- In each joint of a robot arm, a bundle of wires leaves a rotating tube through the middle of a round circuit board. This part holds the bundle still on the joint's axis, so that its twist doesn't reach the plugs.
- It holds a slit rubber grommet made for a 9 mm hole in 1.5 mm sheet.
- It stands on two M2.5 threaded posts, 28.5 mm from the axis and 120° apart. Their tops are 12 mm above the board.
- Plugs 15 mm tall stand beside the posts. Their sides come within 5.6 mm of the lines from axis to post.
- The leads already have plugs on both ends when this part is fitted. Single leads are up to 3 mm thick.
- The load is only the wires' twist and a light pull.
- 7,000 a year, indoors.

With plugs already on both ends, the leads can't be threaded through a closed hole. The eye is therefore open on one side: a 3.5 mm gap lets 3 mm leads in one after another, and the slit grommet follows. The gap points away from both arms, so it cuts only the ring. About 314° of the eye still surrounds the grommet.

The part is flat, so I laser-cut it from 1.5 mm aluminium sheet, the thickness the grommet needs. No bends or tooling are required.

The ring round the 9 mm eye is 3.5 mm wide. Two arms, 7 mm wide, run straight to the posts. The plugs are taller than the posts, so the arms must pass between them: half an arm is 3.5 mm, which leaves 2 mm to the nearest plug. Holes of 2.9 mm clear the M2.5 screws, with 2 mm of metal round them.

CAD program (build123d, mm):

```python
"""Harness bridge. Stands on two posts over the drive board. The leads are laid in through the gap in its eye, and the grommet follows."""

import math
from build123d import *

CLEAR = {2: 2.4, 2.5: 2.9, 3: 3.4, 4: 4.5, 5: 5.5, 6: 6.6, 8: 9}
POST_R = 28.5
BRIDGE_T = 1.5
BRIDGE_W = 7
BRIDGE_EYE_R = 4.5
BRIDGE_GAP = 3.5
BRIDGE_POSTS = (0, 240)


def polar(r, angle):
    return r * math.cos(math.radians(angle)), r * math.sin(math.radians(angle))


def bridge_holes():
    """As seen from the board's socket side."""
    return [polar(POST_R, -angle) for angle in BRIDGE_POSTS]


with BuildPart() as bridge:
    with BuildSketch():
        Circle(BRIDGE_EYE_R + BRIDGE_W / 2)
        for angle in BRIDGE_POSTS:
            with Locations(polar(POST_R / 2, -angle)):
                SlotCenterToCenter(POST_R, BRIDGE_W, rotation=-angle)
        Circle(BRIDGE_EYE_R, mode=Mode.SUBTRACT)
        Rectangle(POST_R, BRIDGE_GAP, rotation=-sum(BRIDGE_POSTS) / 2, align=(Align.MIN, Align.CENTER), mode=Mode.SUBTRACT)
        with Locations(*bridge_holes()):
            Circle(CLEAR[2.5] / 2, mode=Mode.SUBTRACT)
    extrude(amount=BRIDGE_T)

result = bridge.part
```
